The rear of the firebox radiates down onto the cabinet's floor, which stands on timber. We need a shield between them, 1,000 a year.

Depths are from the cabinet's front face, heights from its underside. The firebox's underside is at 204 and runs at several hundred degrees. The sides' inner faces are 399 mm from the centreline at a depth of 318, and 362 at 530. The firebox's rear feet reach back to 314, and the back panel is at 578. Room air must pass above and below the shield and rise behind it.

Screws, ST4.2, come through each side at a height of 48, at 350 and 504 mm along the side from its front corner. The shield slides in from the left before that side is fitted. It bears only its own weight.

One sheet hung between the sides, with air on both faces, blocks the radiation and sheds the heat it takes up. I use 1 mm galvanised DX51D, cut and folded.

The sheet lies 62 mm above the cabinet's underside and runs from 318 to 530 mm deep. That clears the feet by 4 mm and leaves 48 mm at the back for the air to rise. Its ends follow the tapering sides. Flanges 25 mm deep turn down there and take the side screws in 3.2 mm pilot holes.

Across nearly 800 mm a flat 1 mm sheet would sag, so the front and rear edges have 12 mm lips. These are folded first and stop 50 mm short of the corners, so that the punch can get in to fold the slanting ends afterwards.

The temperature of the floor below is still to be tested.

CAD program (FreeCAD, mm):

```python
"""Floor shield."""

import math

import FreeCAD as App
import Part
from FreeCAD import Vector


def sin(degrees):
    return math.sin(math.radians(degrees))


def cos(degrees):
    return math.cos(math.radians(degrees))


def tan(degrees):
    return math.tan(math.radians(degrees))


HALF = 456.5
TAPER = 10
SKIN = 1
RIM = 25
PILOT = 3.2
SHIELD_Z = 62
SHIELD_Y = (318, 530)
SHIELD_LIP = 12
RELIEFS = (50, 3) * 2  # the long flanges end short, so that the punch can fold the slanting ones
HANDS = (1, -1)
Z = Vector(0, 0, 1)


def half(y, out=0):
    """Half the jacket's width at y, so far outside its sides."""
    return HALF - y * tan(TAPER) + out / cos(TAPER)


def on_side(hand, z):
    """A tapering side: x runs rearward along it, z points outward."""
    x_axis = Vector(-hand * sin(TAPER), cos(TAPER), 0)
    z_axis = Vector(hand * cos(TAPER), sin(TAPER), 0)
    return App.Placement(Vector(hand * HALF, 0, z), App.Rotation(x_axis, Vector(0, 0, hand), z_axis, "ZXY"))


SHIELD_SCREWS = [(s, 0) for s in (350, 504)]


def flange(a, b, up, height, t):
    """Edge flange with its outer corner from a to b and the plate to the left, seen from up."""
    along = b - a
    inward = up.cross(along).normalize()

    def at(x, y):
        return a + inward * x + up * y

    def bend(start, r, end):
        middle = 2 * t - r * cos(45)
        return Part.Arc(at(*start), at(middle, middle), at(*end)).toShape()

    def line(start, end):
        return Part.LineSegment(at(*start), at(*end)).toShape()

    profile = Part.Wire([
        line((0, height), (0, 2 * t)),
        bend((0, 2 * t), 2 * t, (2 * t, 0)),
        line((2 * t, 0), (4 * t, 0)),
        line((4 * t, 0), (4 * t, t)),
        line((4 * t, t), (2 * t, t)),
        bend((2 * t, t), t, (t, 2 * t)),
        line((t, 2 * t), (t, height)),
        line((t, height), (0, height)),
    ])
    return Part.Face(profile).extrude(along)


# The flat plate ends where the bends begin
y0, y1 = SHIELD_Y[0] + 2 * SKIN, SHIELD_Y[1] - 2 * SKIN
x0, x1 = half(y0, -3 * SKIN), half(y1, -3 * SKIN)
outline = [Vector(x, y, SHIELD_Z) for x, y in ((x0, y0), (-x0, y0), (-x1, y1), (x1, y1), (x0, y0))]
plate = Part.Face(Part.makePolygon(outline)).extrude(Z * -SKIN)

front, rear = [(half(y, -SKIN), y, SHIELD_Z) for y in SHIELD_Y]
corners = [Vector(*c) for c in (front, *[(-x, y, z) for x, y, z in (front, rear)], rear)]
flanges = []
for a, b, height, relief in zip(corners, corners[1:] + corners[:1], (SHIELD_LIP, RIM) * 2, RELIEFS):
    inset = (b - a).normalize() * relief
    flanges.append(flange(a + inset, b - inset, Z * -1, height, SKIN))
shield = plate.multiFuse(flanges).removeSplitter()

for hand in HANDS:
    side = on_side(hand, 48)
    inward = side.Rotation.multVec(Z * -1)
    for x, y in SHIELD_SCREWS:
        shield = shield.cut(Part.makeCylinder(PILOT / 2, 6, side.multVec(Vector(x, y, 0)), inward))

result = shield
Part.show(result)
```
